- Two of these lead each 2.5 kg plug-in module onto its socket, and they also clamp the circuit board that carries the socket.
- Datum: the board's front face. The board is 2 thick with a 4.3 hole; behind it stands a post with an M4 thread, 8 long.
- The module's rear wall, 1.0 thick, has a slot 4.6 wide and 4.2 high for the pin. Home, the wall's rear face is 14.7 in front of the datum.
- The module's card meets the socket 10.3 before home. By then the pin must already hold the module's height within 0.1.
- Worst load: the module's whole weight, 25 N, on the two pins.
- Indoors, many insertions.
- 9,000 a year.

At 9,000 a year a cold-headed pin in C10C steel with a rolled thread and zinc plating beats turning. The heading sets the shape: a nose, a body, one upset hexagon and a threaded tail.

The nose is 4 mm across, which leaves 0.1 above and below in the 4.2 slot. It ends 29.2 from the board in a 3 mm cone. The wall reaches the tip 14.5 before home and the full diameter at 11.5, which is 1.2 before the card meets its socket.

Behind the nose the body is 6 mm thick; its shoulder stays 1.5 clear of the wall at home. The hexagon, 8 across flats and 3 high, takes the spanner and clamps the board. The 8 mm tail passes the board and leaves 6 mm in the post.

With 12.5 N at the end of the full diameter, 26.2 + 2 = 28.2 from the mouth of the post, the M4 core sees 12.5 x 28.2 / 3.04 = 116 MPa, even without help from the hexagon.

The part in FreeCAD (millimetres):

```python
"""Guide pin."""

import math

import FreeCAD as App
import Part
from FreeCAD import Vector

DEPTH = 305
SHELL_T = 1.5
WALL_END = DEPTH - SHELL_T
PANEL_T = 1.2
BACK = WALL_END + PANEL_T
FACE = 23
CASE_D = 257
STANDOFF = 8
BACK_T = 2
BACK_Y = BACK - STANDOFF - BACK_T
PIN_D = 4
PIN_BODY = 6
PIN_NOSE = 16
PIN_CONE = 3
PIN_TAIL = 8
PIN_HEX = (8, 3)
PIN_STEP = BACK_Y - FACE - CASE_D - 1.5

r, body, tip = PIN_D / 2, PIN_BODY / 2, PIN_STEP + PIN_NOSE
pin = Part.makeCylinder(r, PIN_TAIL + tip - PIN_CONE, Vector(0, 0, -PIN_TAIL))
collar = Part.makeCylinder(body, PIN_STEP)
nose = Part.makeCone(r, r / 2, PIN_CONE, Vector(0, 0, tip - PIN_CONE))

corner = PIN_HEX[0] / 2 / math.cos(math.radians(30))
points = [
    Vector(corner * math.cos(math.radians(60 * i)), corner * math.sin(math.radians(60 * i)), 0)
    for i in range(6)
]
hexagon = Part.Face(Part.makePolygon(points + points[:1])).extrude(Vector(0, 0, PIN_HEX[1]))

result = pin.multiFuse([collar, nose, hexagon]).removeSplitter()
Part.show(result)
```
